When a submersible's cabin is lowered onto its chassis, five electrical plugs must find their sockets. The sockets stand on a 12 mm plate that floats 5 mm each way on rubber; a pair of these parts pulls the plate into line first.

Measured up from the top of the socket plate, cabin seated:
- The plug bar's lower face is at 113 mm. It is painted steel, 12 mm thick, with a 15 mm hole over each part; the two holes are 236 mm apart.
- Plugs and sockets first touch when the cabin is still 28 mm high. The plate must be centred by then.
- The socket plate has a 9 mm hole for fixing, reached from below.
- At 5 mm of offset the rubber pushes back with 150 N.
- The cabin must also leave straight up, without sticking.

It stands in sea water for years. Four a year.

The job is a lead-in followed by a close fit, so this is a turned pin with a cone on top. It is 14.8 mm thick, which leaves 0.2 mm in the 15 mm hole and lets the cabin draw off freely, as long as that hole stays clean. Paint 0.1 mm thick on its wall would close the gap, and so would rust: mask the hole when the plug bar is painted, and pack it with waterproof grease each time before the cabin is lowered. Grease does not last for years in the sea, so lift the cabin off at least once a year, clean hole and pin of rust, and grease them anew.

The pin is 176 mm long: its lowest 3 mm stand in the socket plate, and it reaches 60 mm above the plug bar's seated face. The last 20 mm taper to a 5 mm tip. A tip of radius 2.5 in a hole of radius 7.5 catches an offset of 5 mm, which is all that the plate can float. The full diameter enters with the cabin 40 mm up, 12 mm before the plugs touch.

Turned 316 suits the sea and this number. An M8 thread in the foot, 19 mm deep, takes a screw from under the plate, so nothing stands out at the side. But the screw has 0.5 mm of play each way in its 9 mm hole, and cannot place the pin: a pair held by screws alone could end up 1 mm out of their spacing, where the fit in the plug bar allows 0.2 mm, and would bind. Or both could stand 0.5 mm to the same side, and bring the plugs down that far off their sockets. So the foot, greased, stands in a recess around that hole, 3 mm deep and 14.85 mm wide, which leaves it 0.025 mm each way and a pair 0.05 mm. With 150 N at the tip, the drilled foot bends with 150 × 176 / 291 = 91 MPa, under half of what 316 bears.

The two recesses are asked of the socket plate's designer, bored in one clamping with the holes for the sockets and 236 mm apart within 0.05 mm. The plug bar's designer is asked to keep its two holes to the same 0.05 mm, and to note their masking on the drawing. Together that is 0.05 + 0.05 + 0.05 = 0.15 mm, within the 0.2 mm of the fit. The yearly cleaning and greasing go into the craft's maintenance plan.

The part in OpenSCAD (millimetres):

```openscad
// Pilot pin. The hole that it enters is kept free of paint, and greased before the cabin is lowered.

$fn = 96;
eps = 1;

SADDLE_WAIST = 235;
BREAKAWAY_T = 12;
BOBBIN_H = 25;
PILOT_D = 15;
PILOT_LEAD = 60;
PILOT_CONE = 20;
PILOT_SEAT = 3;  // the foot stands so deep in a recess of the socket plate, which places it
SOCKET_Z = SADDLE_WAIST + BOBBIN_H + BREAKAWAY_T;
PULL_Z = 385;

r = PILOT_D / 2 - 0.1;
length = PULL_Z - SOCKET_Z + PILOT_LEAD;

// A round hole that runs down from the origin.
module hole(diameter, depth) {
    translate([0, 0, -depth])
        cylinder(d = diameter, h = depth + eps);
}

// Blind threads, drilled three pitches deeper.
module tapped(size, pitch, drill, depth) {
    hole(size, depth);
    hole(drill, depth + 3 * pitch);
}

difference() {
    rotate_extrude()
        polygon([
            [0, -PILOT_SEAT],
            [r, -PILOT_SEAT],
            [r, length - PILOT_CONE],
            [2.5, length],
            [0, length]
        ]);

    translate([0, 0, -PILOT_SEAT])
        rotate([180, 0, 0])
            tapped(size = 8, pitch = 1.25, drill = 6.8, depth = 16 + PILOT_SEAT);
}
```
